The feet of a crop-spraying drone: each of its two skids is an aluminium tube, 16 mm outside with a 1.5 mm wall, lying level and open at both ends. We want something over each end that touches the ground, grips on a wet tailgate and keeps mud and wash water out of the tube.

Taking the tube's end as zero, the last 150 mm are free; beyond that is a leg joint 21 mm across, which must not touch flat ground. A landing at 2 g puts up to 160 N on a foot, and the aircraft may slide a little as it settles. It sees pesticide, fertiliser, sun and stones. It has to be replaceable in the field without tools. Quantity: 6,000 a year.

Rubber gives grip, some cushioning and a seal in one piece. EPDM stands sun and water-based farm chemicals well, and moulding suits a plain cup shape.

The bore is 15.4 mm ±0.2 on a 16 mm tube. A bore of 15.8 mm would stretch by only 0.2 mm, which is too slight: moulded rubber of this size varies by about ±0.2 mm even when held closely, so some sleeves would sit loose, slide off and let mud in. At 15.4 mm the stretch is 0.4 to 0.8 mm, which holds the sleeve and keeps mud out, yet it can be pushed on and pulled off by hand with some water: at its tightest, with rubber of 4 MPa modulus and a wet friction of 0.2, it slides at about 100 N. It takes in 110 mm of tube, which gives the grip enough length to resist sliding loads and stays well short of the leg joint.

Outside it is 27 mm across, so 5.5 mm of rubber lies under the tube and the 21 mm joint stays 3 mm off flat ground. The end is closed by 4 mm of rubber, against which the tube's edge stops. The outer edges are rounded by 2 mm.

The model, in build123d:

```python
"""Skid sleeve. z runs from its mouth to its closed end."""

from build123d import *

GEAR_D = 16  # the tube; the bore is 0.6 smaller, 15.4 to within 0.2, and grips by its stretch
FOOT_D = 27
FOOT_LENGTH = 114
FOOT_END = 4
FOOT_EDGE = 2

with BuildPart() as sleeve:
    with BuildSketch(Plane.XZ):
        Polygon((GEAR_D / 2 - 0.3, 0), (FOOT_D / 2, 0), (FOOT_D / 2, FOOT_LENGTH), (0, FOOT_LENGTH), (0, FOOT_LENGTH - FOOT_END), (GEAR_D / 2 - 0.3, FOOT_LENGTH - FOOT_END), align=None)
        fillet(vertices().group_by(Axis.X)[-1], FOOT_EDGE)
    revolve(axis=Axis.Z)

result = sleeve.part
```
